A piezo stack, 9 mm long and 3 by 2 mm in section, drives a small linear stage by pushing a 3 mm square ceramic pad to and fro in 5 µm steps at 2.5 kHz, and this part joins the two to the stage's fixed half. With x from the pad's centre along the travel and z from the mounting seat, the stack is centred at x = 9.25 mm, the seat runs from 16.5 to 20 mm with M1.6 threads at 18.3 mm, ±1.9 to the sides, the 1 mm thick pad must meet its runner at z = 3 mm, and a 4 mm spring pushes up below the pad with 45 N. The stack must stay under about 20 MPa of compression and free of bending while the pad finds its height, neighbours leave 3.9 mm to each side and 0.3 mm below the seat's level, and 840 are needed a year.

Ceramic cracks in tension, so the frame itself is the clamp. Its window is 0.06 mm shorter than the stack and is stretched to take it. The two sides are waved strips, 0.5 mm thick, which makes them soft: about 2 N/µm, so 60 µm give 120 N on 6 mm², or 20 MPa. Straight sides would be far stiffer, and a few micrometres of error would change the grip.

Each strip carries 60 N at up to 0.75 mm from its line: 60 × 0.75 / (2 × 0.5² / 6) + 60 = 600 MPa, and more inside the bends. That calls for 17-4PH, milled soft and then aged to H900, with a yield near 1170 MPa.

The frame is 2 mm thick, 22 long and 7.4 wide. Two hinges, 0.3 mm thick and 1 mm long, lie at mid-thickness, on the stack's centre line. One lets the pad's block tilt, the other joins the screwed tab, so height errors bend them and hardly the stack. The tab is thinned to 1.15 mm, which makes room for the screw heads.

The model, in FreeCAD:

```python
"""Drive frame. As cut, before it is stretched round the stack: the pad's block, a hinge, the window with its waved sides, a hinge and the tab.

Here the pad's centre lies at x = -4, and the mounting seat at z = 1.3.
"""

import math
import FreeCAD as App
import Part
from FreeCAD import Vector

CLEARANCE = {1.6: 1.8, 2: 2.4, 2.5: 2.9, 3: 3.4, 4: 4.5, 5: 5.5, 6: 6.6}
RAIL_L = 32
DRIVE_X = -4
STACK_L = 9
STACK_W = 3
STACK_SQUEEZE = 0.06
FRAME_Z, FRAME_T, FRAME_W, PAD_BLOCK, CROSSBAR, WEB_L, WEB_T = 1.3, 2, 7.4, 4, 1.75, 1, 0.3
WAVE_T, WAVE_R, WAVE_GAP, WAVE_CREST, WAVE_TROUGH = 0.5, 0.85, 0.2, 2.7, 2
STACK_X = DRIVE_X + PAD_BLOCK / 2 + WEB_L + CROSSBAR + STACK_L / 2
TAB_X, TAB_TOP = STACK_X + STACK_L / 2 + CROSSBAR + WEB_L, FRAME_Z + (FRAME_T + WEB_T) / 2
FRAME_SCREWS = [(14.3, y) for y in (-1.9, 1.9)]
Z = Vector(0, 0, 1)


def outline(*corners):
    """A face through corners (x, y) or (x, y, radius)."""
    points = [Vector(c[0], c[1], 0) for c in corners]
    ends, arcs = [], []
    for i, corner in enumerate(corners):
        p = points[i]
        if len(corner) == 2:
            ends.append((p, p))
            arcs.append(None)
            continue
        radius = corner[2]
        back = (points[i - 1] - p).normalize()
        ahead = (points[(i + 1) % len(points)] - p).normalize()
        inward = (back + ahead).normalize()
        half_angle = back.getAngle(ahead) / 2
        reach = radius / math.tan(half_angle)
        start, end = p + back * reach, p + ahead * reach
        middle = p + inward * (radius / math.sin(half_angle) - radius)
        ends.append((start, end))
        arcs.append(Part.Arc(start, middle, end).toShape())
    edges = []
    for i, arc in enumerate(arcs):
        if arc:
            edges.append(arc)
        edges.append(Part.LineSegment(ends[i][1], ends[(i + 1) % len(ends)][0]).toShape())
    return Part.Face(Part.Wire(edges))


def prism(face, start, end):
    """Extrudes a face along z."""
    return face.translated(Z * start).extrude(Z * (end - start))


def slab(x0, x1, y0, y1, z0, z1):
    return Part.makeBox(x1 - x0, y1 - y0, z1 - z0, Vector(x0, y0, z0))


low, high, w, block, half = FRAME_Z, FRAME_Z + FRAME_T, FRAME_W / 2, PAD_BLOCK / 2, (STACK_L - STACK_SQUEEZE) / 2
front, waist = DRIVE_X + block + WEB_L, STACK_W / 2 + WAVE_GAP
shift = WAVE_T / 2 * math.tan(math.atan2(w - WAVE_T - waist, WAVE_CREST - WAVE_TROUGH) / 2)  # keeps the slopes as thick as the rest


def wave(*corners):
    return [*((STACK_X - u, v, r) for u, v, r in corners), *((STACK_X + u, v, r) for u, v, r in corners[::-1])]


def both_sides(half_outline):
    return outline(*[(u, -v, *r) for u, v, *r in half_outline], *half_outline[::-1])


outside = wave((WAVE_CREST - shift, w, WAVE_R + WAVE_T), (WAVE_TROUGH - shift, waist + WAVE_T, WAVE_R))
inside = wave((half, w - WAVE_T, WAVE_R), (WAVE_CREST + shift, w - WAVE_T, WAVE_R), (WAVE_TROUGH + shift, waist, WAVE_R + WAVE_T))

frame = prism(both_sides([(DRIVE_X - block, block), (front, block, WAVE_R), (front, w), *outside, (RAIL_L / 2, w)]), low, high)
frame = frame.cut(prism(both_sides(inside), low, high))
for start, end in ((front - WEB_L, front), (TAB_X - WEB_L, RAIL_L / 2)):
    frame = frame.cut(slab(start, end, -w, w, TAB_TOP, high))
    frame = frame.cut(slab(start, start + WEB_L, -w, w, low, TAB_TOP - WEB_T))
for x, y in FRAME_SCREWS:
    frame = frame.cut(Part.makeCylinder(CLEARANCE[1.6] / 2, FRAME_T, Vector(x, y, low)))

result = frame.removeSplitter()
Part.show(result)
```
